- Joins the two rear legs of an exerciser's drive frame and takes the loads of the seat rail and foot plate into them.
- The legs are parallel 25 mm square steel tubes, 80 mm apart between inner faces. Datum: midway between them, at the centre of the rail stub's landing.
- Rear face: a box-tube stub lands at the datum, 50 wide and 46 along the legs. The rail's pivot is 52 mm out along the stub and carries 1,100 N vertically.
- Rear face, 131 mm further down: the edge of a 4 mm strut, 24 long, which pushes square to the plate with up to 1,200 N when the user rows.
- Front face, 143 down and 22 to the right: the foot of a light roller bracket, 35 wide and 34 long.
- All neighbours are weldable steel. Indoor use.
- 20,000 a year.

Everything lands between two parallel legs, so one flat rectangle can carry it all. I make it 80 mm wide, to fit between the legs, and 200 long. That covers the stub at the top with 14 mm to spare and the roller bracket at the bottom with 3.

The strut decides the thickness. It pushes on the middle of an 80 mm span. If about 80 mm of the plate's length shares the load, 1,200 × 80 / 4 over 80 × 4² / 6 gives 113 MPa in 4 mm mild steel, even with the welded edges counted as free to turn. The stub is 50 wide, so only 15 mm of plate on each side has to bend under the rail's moment.

It is stamped from 4 mm S235 strip with 3 mm corners, welded in and powder coated with the frame. It needs no holes or bends.

The model, in FreeCAD:

```python
"""Tie plate, drawn flat about its own middle, which lies 63 mm down the legs from the brief's datum.

x runs up the legs; z = 0 is the front face and z = PLATE the rear one.
TIE_ENDS are the plate's ends along the legs, from the crank axis; only their difference counts here.
"""

import FreeCAD as App
import Part
from FreeCAD import Vector

PLATE = 4
INSIDE = 40
TIE_ENDS = (-440, -240)

length = TIE_ENDS[1] - TIE_ENDS[0]
plate = Part.makeBox(length, 2 * INSIDE, PLATE, Vector(-length / 2, -INSIDE, 0))
upright = [e for e in plate.Edges if abs(e.tangentAt(e.FirstParameter).z) > 0.99]
result = plate.makeFillet(3, upright)

Part.show(result)
```
